Between the spinning blade rows of a turbomolecular pump stand fixed vanes that pass gas downward. Design one half of such a vane ring; two identical halves make a ring. The datum is the seat under its rim.

- The rotor is one piece and already in place, so each half slides in sideways.
- The row below ends 1 mm under the datum; the next begins 4 mm above it. The rotor may move 0.2 mm up or 0.3 mm down.
- Rotor blades below stand at 20° between 80 and 104 mm across, upper edges leading as the rotor turns anticlockwise, seen from above. The fixed vanes lean the other way.
- The rotor's hub is 72 mm across here.
- The seat is a recess 108.6 mm across and 0.4 mm deep. A ring with a 105.4 mm bore clamps the rim from above, 0.5 mm over the datum, with 8 kN.
- High vacuum, clean gas.
- Five rings a pump and 1,000 pumps a year: 10,000 halves.

Ten thousand halves with 18 vanes each make 180,000 vanes a year, which pays for a progressive die. Each half is lanced, bent and blanked from 0.5 mm 5052-H32, a sheet alloy that takes a bend with an inside radius of one thickness.

Every vane is cut from the window it leaves, so the number of vanes also limits their height. With 18 in a half, a vane is 7.3 mm long at its outer end. Bent up 20°, it rises 7.3 × sin 20° = 2.5 mm, and the sheet's thickness adds 0.5 mm. The top is then 3 mm above the seat and 1 mm below the next row.

Webs 1.2 mm wide between the windows join the inner and outer rims and carry the vanes. Round 1 mm reliefs at the ends of each bend keep it from tearing.

The 74 mm bore clears the hub by 1 mm. The outside is 108.4 mm, 0.1 mm inside the recess all round, and 1.5 mm of the rim lies under the clamping ring.

The part in CadQuery (millimetres):

```python
"""Lower stator."""

from math import cos, radians, sqrt, tan
import cadquery as cq

TIP_R = 52
BORE, ROOT, VANES, ANGLE, SHEET, WEB = 37, 39.5, 18, 20, 0.5, 1.2  # vanes in one half
SHEET_PLAY, BEND_K, RELIEF_D, END_SPOKE = 0.1, 0.38, 1, 3  # the end spoke in degrees
STATOR_R = 54.3

vane_pitch = (180 - 2 * END_SPOKE) / VANES
vane_angles = [90 - END_SPOKE - k * vane_pitch for k in range(VANES)]
bend_allowance = radians(ANGLE) * (1 + BEND_K) * SHEET  # bent round one thickness

# The flat of a vane: its bend begins on the x axis, and it ends a web short of the next one.
pitch = radians(vane_pitch)
vane_window = [(ROOT, 0), *[(x, WEB - x * tan(pitch)) for x in (ROOT, TIP_R * cos(pitch))], (TIP_R, 0)]
bend_line = [(x, -bend_allowance / 2) for x in (ROOT, TIP_R)]

window = cq.Workplane("XY").polyline(vane_window).close().extrude(SHEET)
reliefs = cq.Workplane("XY").pushPoints(bend_line).circle(RELIEF_D / 2).extrude(SHEET)

# the flat leaf, from the end of the bend outwards
leaf = (
    window.cut(reliefs)
    .translate((0, bend_allowance, 0))
    .cut(cq.Workplane("XY").box(STATOR_R, RELIEF_D, SHEET, centered=False))
)

# the bend, between the reliefs
bend_length = TIP_R - ROOT - 2 * sqrt((RELIEF_D / 2) ** 2 - (bend_allowance / 2) ** 2)
bend = (
    cq.Workplane("XZ")
    .moveTo((ROOT + TIP_R) / 2, SHEET / 2)
    .rect(bend_length, SHEET)
    .revolve(ANGLE, (0, 2 * SHEET), (-1, 2 * SHEET))
)
vane = bend.union(leaf.rotate((0, 0, 2 * SHEET), (-1, 0, 2 * SHEET), ANGLE))

outer_r = STATOR_R - SHEET_PLAY
body = (
    cq.Workplane("XY")
    .moveTo(0, -outer_r)
    .threePointArc((outer_r, 0), (0, outer_r))
    .lineTo(0, BORE)
    .threePointArc((BORE, 0), (0, -BORE))
    .close()
    .extrude(SHEET)
)
opening = window.union(reliefs)
for angle in vane_angles:
    body = body.cut(opening.rotate((0, 0, 0), (0, 0, 1), angle))
for angle in vane_angles:
    body = body.union(vane.rotate((0, 0, 0), (0, 0, 1), angle))

result = body
```
